A flat seal is needed between the end shield and the encoder cover of a hosed-down motor, in a gap that closes to 0.9 mm at up to 100 C. The shield's rim is 57.6 mm across its flats, and the cover's wall keeps the seal's edge 3.5 mm from the centres of eight M3 screws at (17, 26.3) mm from the axis and their mirror images; the cover presses on a band 1.4 mm wide just inside that edge. Inside, the seal must stay off two spring feet that reach 24.6 mm from the axis at 0 and 180 degrees, and three screw heads that reach 24.55 mm at 30, 150 and 270 degrees; 60,000 are needed each year.

Nitrile sheet 1.2 mm thick closes to 0.9 mm, a squeeze of 25%, which is enough to follow a moulded cover without a heavy screw load. A flat shape like this is cut from sheet on a steel-rule die, so no mould is needed.

The outside follows the rim and passes inside all eight screws, so none of them pierces the seal. The window decides how much rubber is left. It has twelve sides: 51 mm across where the feet lie, which clears them by 0.9 mm, and 50.4 mm across the slanting sides, which clear two of the screw heads by 0.65 mm. At 49.2 mm across they would pass those heads by only 0.05 mm. That is too little: a steel-rule die cuts rubber to a few tenths of a millimetre, so the edge could ride up on a head however carefully the gasket is laid, and the joint could then leak. A round 51 mm window would thin the band beside the screws. This one keeps about 2.5 mm there, against the 1.4 mm that the cover presses on, and 3.3 mm on the flats, so the ring can be picked up and laid without twisting.

The part in FreeCAD (millimetres):

```python
"""Cap gasket."""

import FreeCAD as App
import Part
from FreeCAD import Vector
import math

FRAME = 60
DIAGONAL = 59.6
EDGE_R = 2
PORT = (17, 26.3)
EDGE_BREAK = 0.3
RIM_INSET = 1.2
NOTCH_BASE = 2.3
LAND_R = 0.8
CAP_NOTCH = 3.6
GASKET_T = 1.2
GASKET_AF = (51, 50.4)


def polar(r, angle):
    return r * math.cos(math.radians(angle)), r * math.sin(math.radians(angle))


def turned(corner, angle):
    """The corner (x, y, ...) turned about the origin."""
    (x, y, *rest), (c, s) = corner, polar(1, angle)
    return (x * c - y * s, x * s + y * c, *rest)


def around(corners, count):
    """The corners repeated evenly about the origin."""
    return [turned(corner, 360 * k / count) for k in range(count) for corner in corners]


def outline(corners):
    """A face through corners (x, y, radius)."""
    points = [Vector(x, y, 0) for x, y, r in corners]
    arcs = []
    for i, (x, y, r) in enumerate(corners):
        p = points[i]
        back = (points[i - 1] - p).normalize()
        ahead = (points[(i + 1) % len(points)] - p).normalize()
        half = back.getAngle(ahead) / 2
        length = r / math.tan(half)
        middle = p + (back + ahead).normalize() * (r / math.sin(half) - r)
        arcs.append((p + back * length, middle, p + ahead * length))
    edges = []
    for i, (start, middle, end) in enumerate(arcs):
        edges.append(Part.Arc(start, middle, end).toShape())
        edges.append(Part.LineSegment(end, arcs[(i + 1) % len(arcs)][0]).toShape())
    return Part.Face(Part.Wire(edges))


def land_corners(inset):
    """The line that runs inside the wall of the cap and round its eight screw ports."""
    flat, notch = FRAME / 2 - inset, NOTCH_BASE + inset
    near, far = PORT[0] - notch, PORT[1] - notch
    root = (DIAGONAL / 2 - inset) * math.sqrt(2) - far
    half = [(flat, near, LAND_R), (far, near, min(notch - EDGE_BREAK, CAP_NOTCH)), (far, root, LAND_R)]
    return around(half + [(y, x, r) for x, y, r in reversed(half)], 4)


def gasket_window():
    """Twelve-sided, to clear the two spring feet and the three screw heads."""
    flat, slant = GASKET_AF[0] / 2, GASKET_AF[1] / 2
    side = (slant - flat * math.cos(math.pi / 6)) / math.sin(math.pi / 6)
    corner = polar(slant / math.cos(math.pi / 12), 45)
    return around([(flat, side, EDGE_R), (*corner, EDGE_R), (side, flat, EDGE_R)], 4)


gasket = outline(land_corners(RIM_INSET)).extrude(Vector(0, 0, GASKET_T))
window = outline(gasket_window()).extrude(Vector(0, 0, GASKET_T))

result = gasket.cut(window)
Part.show(result)
```
